- Purpose: keeps a battery pack from sliding forward on its runners in a mobile robot.
- Datum: top of the chassis plate, z = 0; x forward from the drive axle, y from the middle.
- Pack: 11.5 kg, 260 mm wide; its flat front face is at x = −80, its underside at z = 4. Its length varies by about 1 mm.
- Chassis: two M5 threads at x = −69, y = ±12.
- Room: the edging of two cable openings begins at y = ±26.
- Load: braking at 1.6 m/s² down a 1:12 ramp, 11.5 × (1.6 + 0.8) = 28 N forward.
- Dry, indoors. 50 a year.

The pack pushes with only 28 N, so what matters is that the stop reaches it and can be set against it. The pack's underside is 4 mm above the chassis. A flat 8 mm plate therefore overlaps its face by 4 mm, and no folded lip is needed.

That makes it a single laser cut in 5052 aluminium, 22 × 44 mm. At 44 mm wide it stays 4 mm clear of the cable edging on each side, and the pressure on the pack, between the rounded corners, is 28 / (38 × 4) = 0.18 MPa.

The two holes are slots, 8 × 5.8 mm and lengthwise, which give an M5 screw 1.5 mm of travel each way. The fitter pushes the plate up to the pack and tightens it, which takes up the pack's tolerance. The corners are rounded to 3 mm.

CAD program (CadQuery, mm):

```python
"""Battery stop."""

import cadquery as cq

SIDES = (-1, 1)  # right, left

BATTERY_X = (-245, -80)
BATTERY_STOP_T = 8
BATTERY_STOP_HOLES = [(BATTERY_X[1] + 11, s * 12) for s in SIDES]

# slotted, to be set against the pack
slots = (
    cq.Workplane("XY")
    .pushPoints(BATTERY_STOP_HOLES)
    .rect(8, 5.8)
    .extrude(BATTERY_STOP_T)
    .edges("|Z")
    .fillet(2.8)
)

result = (
    cq.Workplane("XY")
    .center(BATTERY_X[1] + 11, 0)
    .rect(22, 44)
    .extrude(BATTERY_STOP_T)
    .edges("|Z")
    .fillet(3)
    .cut(slots)
)
```
